Grit on the sliding tube of a prosthetic shank would wear its guides. This cover closes the gap between the fixed lower ring and the cap that moves down onto it. Heights are from the ring's shoulder.

- Lower end: a 28.4 mm neck, 2 mm high, under a 30 mm bead.
- Upper end: a 32 mm spigot from +22.5 to the cap's face at +26.5.
- The cap moves down 15 mm at a step, and back.
- A 30 mm bumper under the spigot travels inside, from +18.5 down to +3.5.
- Trapped air must not act as a spring.
- A hose passes outside; keep within 48 mm diameter.
- Sweat, rain, street dirt and PTFE grease.
- 400 a year, replaceable without special tools.

With 11.5 mm left between shoulder and cap at full stroke, and 4 mm of that taken by the upper cuff, the lip, the two folds and the skirt above them must close into 7.5 mm. The lip takes 1.2 mm. The folds' wall is 1.3 mm along the radius but 0.9 mm square to its slope, so their three flanks lie flat in 2.8 mm. The skirt stands 4.5 mm below the spigot, which makes 8.5 mm in all: over the last 1 mm of stroke it must bulge outward, by about 1.4 mm. That stretches it by 9%, which chloroprene bears easily. At rest the crests are about 43 mm across. Lying flat, the longest flank reaches 6.9 mm out from a root 33.4 mm across, so the crests spread to 47 mm at most, just within the 48 mm that the hose leaves. The folds are 30.8 mm inside at their narrowest, so the bumper passes.

Chloroprene stands weather and grease. It is pressed between two mould halves round a core and stripped off, which the soft folds allow. The lower end is a flat lip, 1.2 mm thick with a 28.4 mm hole, that snaps over the bead. The upper end is a plain cuff of 31.9 mm bore, slightly tight on the spigot and long enough for a cable tie. A 1.5 mm vent in the front of the upper fold lets the air out.

The model, in FreeCAD:

```python
"""Bellows; origin on the underside of its lower lip, 0.1 above the ring's shoulder."""

import FreeCAD as App
import Part
from FreeCAD import Vector

GLAND_D = 43
GLAND_NECK = (28.4, 2)
BELLOWS_CUFF, BELLOWS_WALL = 1.2, 1.3  # measured along the radius; lip, flat folds and upright skirt are 8.5 high, and have 7.5 under the spigot at full stroke, so the skirt bulges
BELLOWS_VENT = 1.5  # diameter; in the front of the upper fold, where the shank's leaf spring shields it from dirt
BELLOWS_FOLDS = [(17.15, 245.2), (17.15, 241), (16.7, 237), (21.5, 232), (21.5, 231), (17, 226.5), (21.3, 222.4), (21.3, 221), (19.5, 219.1)]  # outside: radius, z, with the ring's shoulder at z 219


def section_of(points):
    """Half section of a turned piece, from (radius, z) points."""
    corners = [Vector(r, 0, z) for r, z in points]
    return Part.Face(Part.makePolygon(corners + corners[:1]))


def bellows_sides():
    """Outside and inside of the bellows, from the top down: radius, height over its lower lip."""
    low, lip = BELLOWS_FOLDS[-1][1], GLAND_NECK[0] / 2
    outside = [(r, z - low) for r, z in BELLOWS_FOLDS]
    inside = [(r - (BELLOWS_CUFF if k < 2 else BELLOWS_WALL), z) for k, (r, z) in enumerate(outside[:-2])]
    return outside, inside + [(inside[-1][0] - BELLOWS_WALL, BELLOWS_CUFF), (lip, BELLOWS_CUFF), (lip, 0)]


outside, inside = bellows_sides()
bellows = section_of(outside + inside[::-1]).revolve(Vector(0, 0, 0), Vector(0, 0, 1), 360)
vent_z = (outside[3][1] + outside[4][1]) / 2
vent = Part.makeCylinder(BELLOWS_VENT / 2, GLAND_D, Vector(0, 0, vent_z), Vector(1, 0, 0))

result = bellows.cut(vent)
Part.show(result)
```
